- Turns the pull of a hand lever's cable into the swing of a belt clutch on a mower.
- Fixed on a 30 mm hub, with its mid-plane 32 mm from the hub's left end.
- Datum: hub axis. The cable's stop lies behind it, 54.5 mm lower, and the cable pulls straight back when the clutch is engaged.
- Letting out 19 mm of cable must let the hub turn 19°, with the crank's end moving forward.
- The cable ends in a spring hook of 4.5 mm wire, 21 mm inside, which pulls with 570 N.
- Yearly need: 300. Dust and vibration.

Cable travel sets the radius: 19 mm over 19° calls for about 57 mm. I take 58 mm and place the eye 70° below the rearward horizontal with the clutch engaged. There it lies 58 × sin 70° = 54.5 mm down, in line with the cable's stop. Released, it stands almost straight below the hub, and the cable has moved 58 × (cos 70° − cos 89°) = 18.8 mm.

The crank is laser cut from 6.35 mm S235 and welded to the hub. It tapers from a 44 mm round at the hub to a 20 mm round at the eye. Just outside the hub's round the pull bends it to about 14 MPa.

The eye is 7 mm, so the 4.5 mm hook can swivel in it. The 6.5 mm of metal round the eye fits easily inside the hook.

The model, in build123d:

```python
"""Clutch crank, drawn where it stands in the mower with the clutch engaged.

x = 0 is its mid-plane; y runs forward from the mower's rear wall and z up from the ground. The hub's axis lies at y = 806.5, z = 343.
"""

import math
from build123d import *

STRONG = 6.35  # 1/4 inch
HINGE = (895, 405)  # y, z of the cross shaft, about which the head lifts
CLUTCH_PIVOT_AT = (108, 215)  # distance and degrees from the cross shaft
CLUTCH_CRANK = (58, 250)  # to the cable
CLUTCH_HUB_D = 30
EYE_D = 7
EYE_R = 10


def polar(r, degrees, about=(0, 0)):
    return about[0] + r * math.cos(math.radians(degrees)), about[1] + r * math.sin(math.radians(degrees))


def wrap(wheels, out=0):
    """The straights and arcs of a band that runs anticlockwise round (u, v, r) wheels, out beyond them; a negative r presses on its back."""
    runs = []
    for a, b in zip(wheels, wheels[1:] + wheels[:1]):
        way = math.degrees(math.atan2(b[1] - a[1], b[0] - a[0]) - math.acos((a[2] - b[2]) / math.dist(a[:2], b[:2])))
        runs.append((polar(a[2] + out, way, a), polar(b[2] + out, way, b), way))
    edges = []
    for wheel, (start, end, way), (after, _, next_way) in zip(wheels[1:] + wheels[:1], runs, runs[1:] + runs[:1]):
        turn = (next_way - way) % 360 - 360 * (wheel[2] < 0)
        edges += [Edge.make_line(start, end), Edge.make_three_point_arc(end, polar(wheel[2] + out, way + turn / 2, wheel), after)]
    return edges


def hull(wheels, out=0):
    return Face(Wire(wrap(wheels, out)))


CLUTCH_PIVOT = polar(*CLUTCH_PIVOT_AT, HINGE)
CLUTCH_EYE = polar(*CLUTCH_CRANK, CLUTCH_PIVOT)

with BuildPart() as crank:
    with BuildSketch(Plane.YZ):
        add(hull([(*CLUTCH_PIVOT, 22), (*CLUTCH_EYE, EYE_R)]))
        with Locations(CLUTCH_PIVOT):
            Circle(CLUTCH_HUB_D / 2 + 0.15, mode=Mode.SUBTRACT)
        with Locations(CLUTCH_EYE):
            Circle(EYE_D / 2, mode=Mode.SUBTRACT)
    extrude(amount=STRONG / 2, both=True)

result = crank.part
```
